This plate closes the deck of a quadcopter over its folding arms and carries the electronics on top. Coordinates are x/y in mm from the frame's centre, nose toward -y.
- Frame spacers, M3: ±30.1/-147.4, ±64.3/-42.8, ±83.2/-149.4, ±117.6/-2.6, ±19.3/-199.4, ±46.3/7.2, ±45/160, 0/110.
- Side pieces, 2.9 mm screws: ±85/-128, ±82/-76.
- Antenna mast: M3 at 0/195, 1.5 mm dowel at 0/188.4, which sets the compass's heading.
- Damping balls, 6 mm holes: ±24/0, 0/±24.
- Grommets for 2 mm panels: 8 mm holes at ±15/±58 for the canopy, 16 mm at 0/-84 and 0/86 for looms.
- A key must reach M3 button heads on the deck below, at ±43 and ±77, each at 22 and 34.
- A radio receiver, 26 x 42, is taped on at 0/142.
- The arms press on it from below with up to 10.5 N m each.

A radio receiver lies flat on this plate, so I avoid anything that conducts. Phenolic laminate lets the signal through and routes cleanly. Balls and grommets are made for 2 mm panels, which fixes the thickness.

The outline reaches out to the spacers at ±117.6 and is drawn in at both ends to what stands there: the foremost spacers at the nose, the mast at the tail. Eight windows lighten it. I keep them clear of the screw groups, and leave solid sheet round the grommets and dampers and under the receiver.

The eight access holes are 7 mm. An M3 button head is 5.7 mm across, so the screw itself can pass as well as its key, and the landing gear can be unscrewed without opening the deck. The dowel's hole is 1.55 mm for a 1.5 mm pin. That leaves it 0.025 mm each way, but the mast's screw has 0.2 mm each way in its 3.4 mm hole. Over the 6.6 mm between them the two can turn the compass by up to 2° either way, so the heading needs calibrating once the screw is tight, and again whenever it has been loosened.

CAD program (build123d, mm):

```python
"""Upper plate."""

import math
from build123d import *

FRONT_ROTOR, REAR_ROTOR = (299, -256), (315, 256)  # left side
FRONT_SWEEP, REAR_SWEEP = -22, 50  # arms from the cross axis
FRONT_ARM, REAR_ARM = 290, 390  # fold axis to rotor
FRONT_FOLD, REAR_FOLD = -60, 40
PLATE_T = 2
M3_CLEAR = 3.4
TAP_CLEAR = 3.1
ARM_D = 24
POST_D = 6  # frame spacer, also the fold's pivot and its stops
SLEEVE_HALF = 15
STOP_X, TUBE_STOP_X = 50, 65  # spacers that stop the sleeve, and the rear tube
CANOPY_POSTS = [(x, y) for y in (-58, 58) for x in (15, -15)]
SIDE_BOSSES = [(85, -128), (82, -76)]
LEG_PIVOT = (76, 28, 358)
HOUSING_SCREWS = [(x, y) for x in (-33, 1) for y in (-6, 6)]
LATCH, MIDDLE_SPACER = (45, 160), (0, 110)  # the tray's captive thumb screw goes into a frame spacer
MAST_Y = 195
MAST_PIN_HOLE = 1.55
MAST_DOWEL = (0, -6.6)
DAMPER_NECK = 6
DAMPER_AT = 24
LOOM_HOLES, LOOM_HOLE = [(0, -84), (0, 86)], 16  # grommets in the upper plate; the plugs pass their 12 mm bore


def polar(radius, angle, start=(0, 0)):
    return start[0] + radius * math.cos(math.radians(angle)), start[1] + radius * math.sin(math.radians(angle))


def both_sides(points):
    return [(side * p[0], *p[1:]) for p in points for side in (1, -1)]


FRONT_ROOT, REAR_ROOT = polar(-FRONT_ARM, FRONT_SWEEP, FRONT_ROTOR), polar(-REAR_ARM, REAR_SWEEP, REAR_ROTOR)
BESIDE_SLEEVE, BESIDE_TUBE = SLEEVE_HALF + POST_D / 2, (ARM_D + POST_D) / 2
REAR_STOP = polar(BESIDE_TUBE, REAR_SWEEP - 90, polar(TUBE_STOP_X, REAR_SWEEP, REAR_ROOT))
SPACERS = both_sides([
    FRONT_ROOT, REAR_ROOT,
    polar(BESIDE_SLEEVE, FRONT_SWEEP + 90, polar(STOP_X, FRONT_SWEEP, FRONT_ROOT)),
    REAR_STOP,
    polar(BESIDE_SLEEVE, FRONT_SWEEP + FRONT_FOLD - 90, polar(STOP_X, FRONT_SWEEP + FRONT_FOLD, FRONT_ROOT)),
    polar(BESIDE_SLEEVE, REAR_SWEEP + REAR_FOLD + 90, polar(STOP_X, REAR_SWEEP + REAR_FOLD, REAR_ROOT)),
    LATCH]) + [MIDDLE_SPACER]


def rounded_outline(corners):
    """A closed outline through (x, y, radius)."""
    with BuildSketch(mode=Mode.PRIVATE) as outline:
        with BuildLine():
            Polyline([c[:2] for c in corners], close=True)
        make_face()
        for x, y, radius in corners:
            if radius:
                fillet(outline.vertices().sort_by_distance((x, y, 0))[0], radius)
    face = outline.sketch.face()
    return face if face.normal_at().Z > 0 else -face


def symmetric(half):
    return half + [(-x, y, r) for x, y, r in half[::-1] if x]


WING_EDGE = [(90.5, -120, 0), (86.6, -56, 20), (125, -1.5, 6), (111, 18, 10), (88, 46, 30)]
DAMPERS = [(DAMPER_AT, 0), (-DAMPER_AT, 0), (0, DAMPER_AT), (0, -DAMPER_AT)]
GEAR_SCREWS = both_sides([(LEG_PIVOT[0] + x, LEG_PIVOT[1] + y) for x, y in HOUSING_SCREWS])


def upper_plate_plan():
    outline = symmetric([(30, -207, 30), (76, -174, 20), (90, -153, 10), *WING_EDGE[1:], (74, 110, 200), (50, 178, 20), (12, 207, 10)])
    windows = [symmetric([(9, -190, 6), (9, -104, 6)]), symmetric([(15, -15, 6), (15, 15, 6)])]
    windows += [[(side * x, y, 6) for x, y in corners] for side in (1, -1) for corners in (((28, -120), (54, -120), (64, -104), (64, -84), (28, -84)), ((24, -72), (44, -72), (44, -38), (24, -38)), ((30, 42), (73, 42), (60, 110), (48, 146), (30, 146)))]
    return outline, windows, {MAST_PIN_HOLE: [(MAST_DOWEL[0], MAST_Y + MAST_DOWEL[1])], M3_CLEAR: SPACERS + [(0, MAST_Y)], TAP_CLEAR: both_sides(SIDE_BOSSES), DAMPER_NECK: DAMPERS,
                              7: GEAR_SCREWS, 8: CANOPY_POSTS, LOOM_HOLE: LOOM_HOLES}  # a key reaches the gear's screws through it


def routed_plate(outline, windows, holes, thickness=PLATE_T):
    with BuildPart() as plate:
        with BuildSketch():
            add(rounded_outline(outline))
            add([rounded_outline(w) for w in windows], mode=Mode.SUBTRACT)
            for d, places in holes.items():
                with Locations(places):
                    Circle(d / 2, mode=Mode.SUBTRACT)
        extrude(amount=thickness)
    return plate.part


result = routed_plate(*upper_plate_plan())
```
